A bicycle's caliper brake hangs in front of the fork on this part, and both brake arms turn on it. Distances run from the plane where the arms' pivot ends and the spring seat begins.

- Ahead: two bushes of 10 mm bore fill 19.5 mm. Then come a 1.6 mm washer, a 3 mm M6 nut and an M6 cap nut threaded 7 mm deep.
- Behind: the spring seat has a pocket 10.92 mm across and 6 mm deep, then a 6.1 mm bore, chamfered to 7.1 mm across where it leaves the pocket. It must not turn on this part, and it takes the mounting pull on its pocket's bottom.
- An M6 x 1 nut with 10 mm of thread starts 30.4 to 33.25 mm behind, depending on the fork. Beyond its thread is a key socket that must stay free.
- Braking pulls forward with 700 N, 51 mm off the axis.
- Rain and road salt; 60,000 a year.

The load bends the pivot with 700 N × 51 mm = 36 N m. A 6 mm shank would see about 1,700 MPa; the 9.96 mm journal sees about 370 MPa. I make it of 23MnB4, cold headed and hardened to class 10.9, with the journal ground to run in the bushes. Threads are rolled, and the part is zinc plated and baked.

From about the seat's front face the journal ramps up to the collar, with a 2 mm radius at the foot, so the most bent place has no sharp corner. The 11 mm collar is 0.08 mm over the pocket and knurled, which stops the seat turning. Its flat rear end meets the pocket's bottom, so the mounting pull goes into the seat and never squeezes the arms.

The rear end lies 39.25 mm behind the plane. That leaves 6 mm inside the farthest nut and stops 1.1 mm short of the nearest nut's socket.

The part in CadQuery (millimetres):

```python
"""Centre bolt, along z with +z to the rear. The plane where the pivot ends and the spring seat begins is z = SEAT_Z = 20.25."""

import math
import cadquery as cq

M6_PITCH = 1
M6_BLANK = 6 - 0.65 * M6_PITCH
BOSS_T = 8.2
C_BOSS_Z = 1.8
PIVOT_D = 10
BUSH_WALL = 1
FRONT_WASHER, MIDDLE_WASHER, END_PLAY = (6.4, 18, 1.6), (10.5, 18, 1), 0.05
THIN_NUT_T = 3
Y_BOSS_Z = C_BOSS_Z + BOSS_T + MIDDLE_WASHER[2] + END_PLAY
SEAT_Z = Y_BOSS_Z + BOSS_T + BUSH_WALL
FRONT_WASHER_Z = C_BOSS_Z - BUSH_WALL - END_PLAY - FRONT_WASHER[2]
THIN_NUT_Z = FRONT_WASHER_Z - THIN_NUT_T
MOUNT_D, SHANK_D, THREAD_Z, BOLT_TOP = 6, 5.9, 37.5, 59.5
JOURNAL_D, JOURNAL_Z = PIVOT_D - 0.04, C_BOSS_Z - 0.5
BOLT_TIP, FRONT_THREAD_Z = THIN_NUT_Z - MOUNT_D, JOURNAL_Z - 1.5
COLLAR_D = 11
COLLAR_H = 6
COLLAR_RAMP = 1.4
SHOULDER_R, RAMP_R, LEAD_IN = 0.6, 2, 0.3


def rolled_thread(d, pitch, tip, end):
    """Profile of a thread from its chamfered tip to its run-out."""
    way = math.copysign(1, end - tip)
    return [(0, tip), (d / 2 - 0.6 * pitch, tip), (d / 2, tip + way * 0.6 * pitch), (d / 2, end), ((d - 0.65 * pitch) / 2, end)]


def bolt_middle(journal_d):
    """Profile between the two threads: journal, a ramp inside the seat, knurled collar and plain shank."""
    collar_top = SEAT_Z + COLLAR_H
    return [(M6_BLANK / 2, JOURNAL_Z, SHOULDER_R), (journal_d / 2 - LEAD_IN, JOURNAL_Z), (journal_d / 2, JOURNAL_Z + LEAD_IN),
            (journal_d / 2, SEAT_Z + 0.4, RAMP_R), (COLLAR_D / 2, SEAT_Z + COLLAR_RAMP), (COLLAR_D / 2, collar_top - 2 * LEAD_IN), (COLLAR_D / 2 - LEAD_IN, collar_top),
            (SHANK_D / 2, collar_top, SHOULDER_R), (SHANK_D / 2, THREAD_Z - 1.6), (M6_BLANK / 2, THREAD_Z - 1.1)]


profile = [*rolled_thread(MOUNT_D, M6_PITCH, BOLT_TIP, FRONT_THREAD_Z), *bolt_middle(JOURNAL_D), *rolled_thread(MOUNT_D, M6_PITCH, BOLT_TOP, THREAD_Z)[::-1]]

half = cq.Sketch().polygon([corner[:2] for corner in [*profile, profile[0]]])
for r, z, rounding in (corner for corner in profile if len(corner) > 2):
    half = half.reset().vertices(cq.selectors.NearestToPointSelector((r, z, 0))).fillet(rounding)

result = cq.Workplane("XZ").placeSketch(half.reset()).revolve(360, (0, 0, 0), (0, 1, 0))
```
